Under the swivel of a lifting tool, an aluminium tool plate carries a sliding stage. The stage's saddle is screwed up to it at four points, 76 mm to each side and 35 mm front and back of the centre.

The two plates must stay parallel and 18 mm apart, and screw heads up to 5 mm high stand on the saddle between them. An M8 screw, class 8.8, runs through both plates at each point and is tightened fully, to about 17 kN. A 300 N push at the handlebar adds up to 860 N at a point. The tool, about 25 kg, and a shaft of 100 kg hang on the same four screws, up to 150 mm to one side of the centre.

We need 120 pieces a year for this gap. The nearest other screw is more than 30 mm away.

Four round sleeves hold the gap and leave the space between the plates open for the screw heads. They are turned from 6061 bar and anodised. The four of a set are faced to one length, within 0.05 mm of each other, and that is what keeps the plates parallel. Both faces are turned square to the bore, so that they bear all round.

The sleeve is 18 mm long with a 9 mm bore, a clearance fit on the M8 screw. The outside is 20 mm. After the 0.5 mm chamfers each end has a face of 19 mm less the bore, 220 mm². The full clamp load then makes 17 000 / 220 = 77 MPa, which neither the sleeve nor the aluminium plates mind.

The tool and shaft weigh 1226 N. At 150 mm to one side they pull 1226 / 4 + 1226 × 150 / (2 × 152) = 910 N at a point. With the handlebar's 860 N that makes 1770 N, about a tenth of the clamp load. The joint therefore never opens, and the sleeve needs no register or dowel. Both ends are the same, so it goes in either way up.

The model, in build123d:

```python
"""Saddle spacer."""

from build123d import *

GUIDE_H = 28
TOOL_PLATE_Z = 1323
PLATE_T = 12
STAGE_ZS = (1190, 1253)


def outline(*points, mode=Mode.ADD):
    turn = sum(a[0] * b[1] - a[1] * b[0] for a, b in zip(points, points[1:] + points[:1]))
    Polygon(*(points if turn > 0 else points[::-1]), align=None, mode=mode)


def turned(*points):
    """The solid that an outline of (radius, z) sweeps about z."""
    with BuildPart() as solid:
        with BuildSketch(Plane.XZ):
            outline(*points)
        revolve(axis=Axis.Z)
    return solid.part


length = TOOL_PLATE_Z - STAGE_ZS[1] - 2 * PLATE_T - GUIDE_H

result = turned((4.5, 0), (9.5, 0), (10, 0.5), (10, length - 0.5), (9.5, length), (4.5, length))
```
